At each end of a robot, two sloping arms of 50 x 25 x 3 mm tube stand with their inner faces 494 mm apart, and need a tie that keeps the frame from racking. The worst case comes when the robot hangs by one side: the other side's 330 N then passes across through the two ties, 165 N each, with both ends held square. The arms have 5.5 mm cross holes for M5 screws, 16 mm above and below the tube's centre line, and a cover lies on top of the tubes. The whole robot is close to its mass limit. It needs two ties a year.

Racking bends the tie in an S, so it needs depth and firm ends. I use a flat 6061 bar, 12 x 45 mm, standing on edge. It stays 2.5 mm inside the tube's height at top and bottom, clear of the cover.

With 165 N across and both ends held, the end moment is 165 x 247 = 40,800 N mm. Two M5 threads in each end, 32 mm apart, take it as a pair of 1,270 N forces. They lie near the tube's corners, where its side walls bear the load.

Thirteen 25 mm holes along the middle save about 0.2 kg of 0.72 kg. Even with the full end moment at a hole, the section modulus of 3,355 mm³ gives 12 MPa. The last hole ends 36 mm from the bar's end, well clear of the 18 mm threads.

The bar is sawn to length, drilled and tapped.

The part in CadQuery (millimetres):

```python
"""Cross beam. Stands on edge between two arms, under the intake cover, so that the frame doesn't rack when it hangs by one side. Drawn on end about its middle: z runs from arm to arm, and y is its height."""

import cadquery as cq

TUBE_W = 25
PITCH = {3: 0.5, 4: 0.7, 5: 0.8, 6: 1.0, 8: 1.0}  # thread pitches; M8 is the fine thread
RAIL_IN = 272
CROSS_BEAM, CROSS_BOLTS = (12, 45), [(50, -16), (50, 16)]  # its screws lie near the arm's corners, where the walls bear them


def tap(face, points, d, depth):
    """Blind tapped holes: the thread, and the core hole below it."""
    return (
        face.pushPoints(points).hole(d, depth)
        .pushPoints(points).hole(d - PITCH[d], depth + 2 * PITCH[d])
    )


half = RAIL_IN - TUBE_W
beam = (
    cq.Workplane("XY")
    .box(*CROSS_BEAM, 2 * half)
    .faces(">X").workplane(origin=(0, 0, 0))
    .pushPoints([(0, z) for z in range(-198, 199, 33)])
    .hole(25)
)
for end in ("<Z", ">Z"):
    face = beam.faces(end).workplane(origin=(0, 0, 0))
    beam = tap(face, [(0, w) for _, w in CROSS_BOLTS], 5, 18)

result = beam
```
